At each end of a soldering robot's table axis something has to hold a polyurethane buffer in the table's way. Two per machine, 600 a year.

Take the end face of the aluminium bed as y = 0, with y positive along the bed, and its underside as z = 0. The bed is 30.5 mm high there and has two M4 threads on the block's centre line, at z = 7 and 23. The buffer is 15 mm in diameter and 10 mm long with an M4 stud 6 mm long. Its axis lies at z = 49. Its back must sit at y = -7, or the table loses travel.

A runaway table pushes the buffer outward, away from the bed, with a peak of about 1,000 N. Sideways there are 9 mm free on each side of the centre line. A sheet cover passes overhead at z = 63. Outward of the bed there are 20 mm, but at the front end a 6 mm mains lead crosses low down, 15 mm out. Dry, with some flux fume.

The push acts 18.5 mm above the bed and tries to peel the block off its end, so bending and the upper screw decide the shape. I mill it from 6061-T6, with its profile cut from the sides.

The lower part is 13 mm thick and 16 mm wide and bears on the lower 29 mm of the bed's end. Above that the face slopes back 7 mm to put the buffer where the travel needs it. That leaves 6 mm of metal, enough for the whole M4 stud. A 6.5 mm radius eases the change.

The weakest section is at the upper screw, where hole and counterbore take metal away. There 1,000 N x 26 mm gives about 100 MPa, against a yield of about 275 MPa. Tipping about its lower edge, the block pulls the upper screw with about 1,950 N, which an M4 carries. The screw heads are sunk 4.2 mm.

CAD program (build123d, mm):

```python
"""Y stop block. Holds a buffer in the table's way, set back from the bed's end so that the table keeps its travel.

Here z counts from the bench: the bed's underside, z = 0 in the brief, lies at z = 38."""

from functools import cache
from math import radians, tan
from build123d import *

RIGHT = (1, 0, 0)
BACK = (0, 1, 0)
FRONT = (0, -1, 0)
UP = (0, 0, 1)
CUT = Mode.SUBTRACT
CLEARANCE = {2.5: 2.9, 3: 3.4, 4: 4.5, 5: 5.5, 6: 6.6, 8: 9}
COUNTERBORE = {3: 6, 4: 8, 5: 9.5, 6: 11}
CAP_HEAD = {3: (5.5, 2.5), 4: (7, 3), 5: (8.5, 4), 6: (10, 5)}  # ISO 4762: diameter, key
BUTTON_HEAD = {2.5: (4.7, 1.4, 1.5), 3: (5.7, 1.65, 2), 4: (7.6, 2.2, 2.5), 5: (9.5, 2.75, 3), 6: (10.5, 3.3, 4)}  # ISO 7380: diameter, height, key
THUMB_HEAD, THUMB_HIGH = {3: 9, 4: 13.5}, 4  # knurled
LEAD_IN = 0.4
WASHER = 0.8
Y_TRAVEL = 300
LEDGE_Z = 28
CROSS_THICK = 10
BED_Y = (40, 440)
BED_Z = (LEDGE_Z + CROSS_THICK, 67)
BED_END_X, BED_END_Z = 35.5, (45, 61)  # threads in the bed's ends
Y_BUFFER_LONG = 10
Y_BUFFER_Z = 87
Y_STOP_WIDE, Y_STOP_THICK, Y_STOP_NECK, Y_STOP_TOP = 16, 13, 77, 95
SADDLE_HALF = 47
BASE = Location()
Y_STOPS = {"Front": Pos(-BED_END_X, BED_Y[0], 0), "Rear": Pos(-BED_END_X, BED_Y[1], 0) * Rot(0, 0, 180)}
Y_BUFFER_AT = (0, (BED_Y[1] - BED_Y[0] - Y_TRAVEL) / 2 - SADDLE_HALF - Y_BUFFER_LONG, Y_BUFFER_Z)  # on its stop block


def facing(at, way, x_dir=None):
    """A place whose z points along way."""
    return Plane(origin=at, z_dir=way, x_dir=x_dir).location


def spot(frame, point):
    return tuple((frame * Pos(*point)).position)


def heading(frame, way):
    return tuple(Vector(spot(frame, way)) - frame.position)


def about(half, middle=0):
    return middle - half, middle + half


def outline(corners):
    """A sketch through corners (u, v) or (u, v, fillet radius)."""
    with BuildSketch() as sketch:
        Polygon(*[c[:2] for c in corners], align=None)
        for u, v, radius in (c for c in corners if len(c) == 3):
            fillet(sketch.vertices().sort_by_distance((u, v, 0))[0], radius)
    return sketch.sketch


def prism(axis, span, sketch, mode=Mode.ADD):
    """Extrudes a sketch over span: along X it is drawn in (y, z), along Y in (x, z), along Z in (x, y)."""
    plane, way = {"X": (Plane.YZ, RIGHT), "Y": (Plane.XZ, BACK), "Z": (Plane.XY, UP)}[axis]
    extrude(Pos(Vector(way) * min(span)) * (plane * sketch), max(span) - min(span), dir=way, mode=mode)


def rod(d, places, way, long, mode=Mode.ADD):
    with Locations(*[facing(p, way) for p in places]):
        Cylinder(d / 2, long, align=(Align.CENTER, Align.CENTER, Align.MIN), mode=mode)


def turned(steps, mode=Mode.ADD):
    """Revolves a profile of (diameter, z) about Z."""
    profile = [(0, steps[0][1]), *((d / 2, z) for d, z in steps), (0, steps[-1][1])]
    revolve(Plane.XZ * outline(profile), Axis.Z, mode=mode)


def barrel(d, z, edge=LEAD_IN):
    """A profile of one diameter, chamfered at both ends."""
    return [(d - 2 * edge, z[0]), (d, z[0] + edge), (d, z[1] - edge), (d - 2 * edge, z[1])]


def cone(d, places, way, angle=90):
    with Locations(*[facing(p, way) for p in places]):
        Cone(d / 2, 0, d / 2 / tan(radians(angle / 2)), align=(Align.CENTER, Align.CENTER, Align.MIN), mode=CUT)


def hole(d, places, way, deep, lead_in=0):
    rod(d, places, way, deep, CUT)
    if lead_in:
        cone(d + 2 * lead_in, places, way)


class Screws:
    """A pattern of like screws: heads bear at points and look along way, grip is what they clamp, frame is their unit's place."""

    def __init__(self, name, kind, d, long, grip, way, points, frame=BASE, finish="stainless steel"):
        self.name, self.kind, self.d, self.long, self.grip, self.frame, self.finish = name, kind, d, long, grip, frame, finish
        self.way, self.points = Vector(way), [Vector(p) for p in points]
        self.names = [f"{name}-{k + 1}" for k in range(len(points))]

    def under(self, depth):
        return [p - self.way * depth for p in self.points]

    def copies(self):
        screw = make_screw(self.kind, self.d, self.long)
        return [self.frame * facing(p, self.way) * screw for p in self.points]

    def nuts(self, nut, sheet):
        return [self.frame * facing(p, -self.way) * nut for p in self.under(self.grip + sheet)]

    def washers(self, washer, depth):
        return [self.frame * facing(p, self.way) * washer for p in self.under(depth)]

    def step(self):
        return {"put": self.names, "from": heading(self.frame, self.way), "travel": self.long + 2}


def clear(*patterns, sunk=0):
    """Clearance holes, counterbored by sunk; countersunk screws get their cone."""
    for s in patterns:
        hole(CLEARANCE[s.d], s.points, -s.way, s.grip)
        if s.kind == "ISO10642":
            cone(2.24 * s.d, s.points, -s.way)
        if sunk:
            hole(COUNTERBORE[s.d], s.points, s.way, sunk)


CAP = "ISO4762"
BUTTON = "ISO7380"
SUNK = "ISO10642"
THUMB = "knurled thumb screw"
Y_STOP_SCREWS = {end: Screws(f"{end} stop screw", CAP, 4, 16, 8.8, FRONT, [(0, -8.8, z) for z in BED_END_Z], at) for end, at in Y_STOPS.items()}


def ring(bore, d, high):
    with BuildPart() as part:
        rod(d, [(0, 0, 0)], UP, high)
        hole(bore, [(0, 0, 0)], UP, high)
    return part.part


def hexagon(across, z, mode=Mode.ADD):
    with BuildSketch() as sketch:
        RegularPolygon(across / 2, 6, major_radius=False)
    prism("Z", z, sketch.sketch, mode)


@cache
def make_screw(kind, d, long):
    shank = [(0.76 * d, -long), (d, 0.12 * d - long)]
    with BuildPart() as part:
        if kind == CAP:
            head, key = CAP_HEAD[d]
            turned([*shank, (d, 0), (head, 0), (head, 0.9 * d), (0.9 * head, d)])
            hexagon(key, (0.45 * d, d), CUT)
        elif kind == BUTTON:
            head, high, key = BUTTON_HEAD[d]
            turned([*shank, (d, 0), (head, 0), (head, 0.15 * high), (0.85 * head, 0.55 * high), (0.5 * head, high)])
            hexagon(key, (0.35 * high, high), CUT)
        elif kind == SUNK:
            turned([*shank, (d, -0.62 * d), (2.24 * d, 0)])
            hexagon(BUTTON_HEAD[d][2], (-0.44 * d, 0), CUT)
        elif kind == THUMB:
            head = THUMB_HEAD[d]
            turned([*shank, (d, 0), *barrel(head, (0, THUMB_HIGH))])
            hole(0.7, [at.position for at in PolarLocations(head / 2, 18)], UP, THUMB_HIGH)
        else:
            turned([*shank, (d, 0)])
            hexagon(d / 2, (-0.39 * long, 0), CUT)
    return part.part


washer = ring(4.3, 9, WASHER)

(low, high), seat, back = BED_Z, Y_BUFFER_AT[1], -Y_STOP_THICK
with BuildPart() as part:
    prism("X", about(Y_STOP_WIDE / 2), outline([(back, low), (0, low), (0, high), (seat, Y_STOP_NECK, 6.5), (seat, Y_STOP_TOP), (back, Y_STOP_TOP)]))
    hole(4, [Y_BUFFER_AT], FRONT, seat - back)  # M4
    clear(Y_STOP_SCREWS["Front"], sunk=4.2)

result = part.part
```
